- Seals the joint between an air motor's body and an end plate, and sets the rotor's end gap. Each motor has one at both ends.
- The body is 36.00 mm high and the rotor 36.01 mm long. The gap must be 0.045 mm at each end.
- Datum: the centre of the body's 57 mm bore. The body's face is 86 mm across.
- Six M6 screws stand on a 71 mm circle, from 0° in steps of 60°. Two 5 mm pins stand on the same circle at 150° and 270°.
- A 4 mm air hole crosses the joint at x = 26.5, y = −22. From it a groove in the plate's face, 4 mm wide, leads in over the bore's edge.
- Each screw is tightened with 10 N·m, which gives about 8.3 kN.
- Air at up to 7 bar, with oil mist. Vanes sweep the bore.
- 2,000 a year.

The end gap fixes the thickness: (36.01 + 0.09 − 36.00)/2 = 0.05 mm. The gasket must keep that thickness under the screws, so I use polyester film. Six screws press with 50 kN on about 2,900 mm², or 17 N/mm². At a modulus of some 4,000 N/mm² the film gives by only 0.0002 mm. It also resists oil.

One stroke of a steel-rule die cuts the outline and all the holes, which suits 2,000 a year of so thin a sheet.

The bore is 57.5 mm, so the film's edge stays 0.25 mm back from the vanes. The outside is 85.5 mm, so nothing sticks out of the joint. The holes are 6.6 mm for the screws, 5.2 for the pins and 4.5 for the air, so the film drops on without being pulled out of place. About 3.4 mm of film remains between the bore and the nearest holes, to seal. Only at the air hole it can't, as the plate's groove passes over it, but there both sides carry inlet air.

With only one hole for the air, the film would also drop on upside down: the holes for pins and screws still match, but the air hole would be covered. So there is a second 4.5 mm hole at x = −5.8, y = 33.95, and the film works either way up. The hole left over lies between solid faces.

CAD program (build123d, mm):

```python
"""Plate gasket. Polyester shim that seals a body face and sets the rotor's end gap. The origin is on the rotor's axis; the bore's centre is at x = -3.5"""

from build123d import *

MOTOR_D = 86
BORE_D = 57
OFFSET = 3.5
GASKET_T = 0.05
BOLT_CIRCLE = 71
BOLTS = 6
BOLT_HOLE = 6.6
DOWEL_D = 5
DOWEL_ANGLES = (270, 150)                                         # round and diamond pin
GASKET_D, GASKET_BORE, GASKET_DOWEL_HOLE = MOTOR_D - 0.5, BORE_D + 0.5, DOWEL_D + 0.2
PORT_Y = 22
FEED_AT, FEED_D = (23, -PORT_Y), 4      # the air hole's place from the rotor's axis, and its diameter
GASKET_FEED_HOLE = FEED_D + 0.5
BOLT_PLACES = [Vector(polar(BOLT_CIRCLE / 2, k * 360 / BOLTS)) - (OFFSET, 0) for k in range(BOLTS)]
DOWEL_PLACES = [Vector(polar(BOLT_CIRCLE / 2, angle)) - (OFFSET, 0) for angle in DOWEL_ANGLES]
FLIP = Vector(polar(1, sum(DOWEL_ANGLES) / 2))  # along the line midway between the pins, about which the film can be turned over
FEED = Vector(FEED_AT) + (OFFSET, 0)    # the air hole from the bore's centre
FEED_PLACES = [Vector(FEED_AT), FLIP * (2 * FEED.dot(FLIP)) - FEED - (OFFSET, 0)]  # one for each way up

with BuildPart() as gasket:
    with BuildSketch():
        with Locations((-OFFSET, 0)):
            Circle(GASKET_D / 2)
            Circle(GASKET_BORE / 2, mode=Mode.SUBTRACT)
        with Locations(*BOLT_PLACES):
            Circle(BOLT_HOLE / 2, mode=Mode.SUBTRACT)
        with Locations(*DOWEL_PLACES):
            Circle(GASKET_DOWEL_HOLE / 2, mode=Mode.SUBTRACT)
        with Locations(*FEED_PLACES):
            Circle(GASKET_FEED_HOLE / 2, mode=Mode.SUBTRACT)
    extrude(amount=GASKET_T)

result = gasket.part
```
